The controller of a retract drive must know when its nut has reached either end. I need the piece on the nut that presses the two end switches.

Datum is the nut's axis at mid-travel. The nut has a 3.5 mm journal that runs level across the travel, with flats 2.6 mm apart that lie along the travel and face up and down. Between the nut's shoulder and the guide rail there is 2.1 mm along the journal. The switches stand 14.8 mm to each side, under the path. Their 1.2 mm plungers rest with the tips 3.0 mm below the axis, close after 0.3 mm and bottom after 1.1 mm; the switch bodies begin 4.2 mm below the axis. The nut parks at 13.75 mm and can overrun to 14.5 mm.

It has to keep its angle on the nut, slide over the plungers thousands of times, and live with grease. 6,000 a year.

It is a cam 1.8 mm thick, which leaves 0.3 mm beside the rail. Its lowest face is 3.8 mm under the axis: that presses a plunger down by 0.6 mm with the nut parked and by 0.8 mm at most, well past closing and short of the 1.1 mm where the switch would be crushed, even if the nut overruns. It also passes 0.4 mm above the switch bodies.

Each switch is met from a different side, so there is a 45 degree ramp on both flanks of a 1.2 mm flat. The bore is 3.42 mm for a press on the 3.5 mm journal, and its two flats at 2.6 mm key the cam so it can't turn.

Acetal slides well on the plungers and springs enough for the press fit. It is a simple moulding with the bore on a core pin, and a 0.15 mm chamfer starts it on the journal.

CAD program (OpenSCAD, mm):

```openscad
// Striker. A cam, keyed on the nut and shut in by the rail, that presses an end switch at each end.
//
// Z runs along the journal's axis, from the nut's shoulder toward the rail; X is the travel, and the switches lie toward -Y.

$fn = 96;

core_draft = 0.6;
journal_flats = 2.6;
striker_r = 2.6;
striker_t = 1.8;
striker_bore = 3.42;
cam_drop = 3.8;
cam_flat = 0.6;
cam_ramp = 45;
bore_chamfer = 0.15;
eps = 0.001;

module two_flats(d, across) {
    intersection() {
        circle(d = d);
        square([2 * d, across], center = true);
    }
}

module striker_outline() {
    ramp_top = -cam_drop + (striker_r - cam_flat) * tan(cam_ramp);
    union() {
        circle(striker_r);
        polygon([
            [-striker_r, 0],
            [-striker_r, ramp_top],
            [-cam_flat, -cam_drop],
            [cam_flat, -cam_drop],
            [striker_r, ramp_top],
            [striker_r, 0]
        ]);
    }
}

module striker_outside() {
    hull() {
        linear_extrude(eps)
            striker_outline();
        translate([0, 0, striker_t - eps])
            linear_extrude(eps)
                offset(delta = -striker_t * tan(core_draft))
                    striker_outline();
    }
}

module striker_bore_cut() {
    translate([0, 0, -eps])
        linear_extrude(striker_t + 2 * eps)
            two_flats(striker_bore, journal_flats);

    // chamfer around the mouth at the nut's shoulder
    hull() {
        translate([0, 0, -eps])
            linear_extrude(eps)
                two_flats(striker_bore + 2 * bore_chamfer, journal_flats + 2 * bore_chamfer);
        translate([0, 0, bore_chamfer])
            linear_extrude(eps)
                two_flats(striker_bore, journal_flats);
    }
}

difference() {
    striker_outside();
    striker_bore_cut();
}
```
